Two light tension springs in a breaker's drive each need a fixed point to hook onto. It stands on the inner face of a 6 mm steel side plate, and the hook, of 1.4 mm wire, must stay 38 mm from that face while the spring swings and pulls sideways with up to 32 N. Nothing may stand out beyond the plate's outer face. The plate can be drilled to suit. Each breaker takes two, which makes 800 a year.

At 38 mm out, 32 N gives 1.2 N m at the plate. An 8 mm stud sees about 24 MPa from that, so stiffness and a firm seat matter more than strength. I turn it from C45 bar. The tail is 6 mm long, as thick as the plate, and 0.035 mm over 8 mm, so it presses into a hole reamed to 8 H7 and ends flush outside. Straight from the drill, the hole can come out 0.1 mm over size, and the stud would sit loose in it. A collar 12 mm across and 3 mm thick stops it at the face and keeps it square. A groove 2 mm wide, turned down to 6 mm, sits at 38 mm and holds the hook in place; the stud ends 4 mm beyond it.

The model, in CadQuery:

```python
"""Reset stud."""

import cadquery as cq

SEAT = 0.035
NEAR_Y = -130
SIDE_T = 6
RESET_Y = -92
RESET_REACH = RESET_Y - NEAR_Y
RESET_WIRE = 1.4


def shaft(start, *steps, lead=0.5):
    """A stepped shaft along z; a step is (diameter, where it ends). lead is the chamfer of both ends."""
    corners = []
    begin = start
    for d, end in steps:
        corners += [(d / 2, begin), (d / 2, end)]
        begin = end
    (r0, z0), (r1, z1) = corners[0], corners[-1]
    profile = [(0, z0), (r0 - lead, z0), (r0, z0 + lead), *corners[1:-1], (r1, z1 - lead), (r1 - lead, z1), (0, z1)]
    return cq.Workplane("XZ").polyline(profile).close().revolve(360, (0, 0, 0), (0, 1, 0))


def hook_groove(d, wire, at):
    """The ring to cut for a spring's hook; d is the diameter left at its floor."""
    half = wire / 2 + 0.3
    return cq.Workplane("XY", origin=(0, 0, at - half)).circle(d / 2 + wire).circle(d / 2).extrude(2 * half)


pressed = SIDE_T
reach = RESET_REACH

result = shaft(-pressed, (8 + SEAT, 0), (12, 3), (8, reach + 4)).cut(hook_groove(6, RESET_WIRE, reach))
```
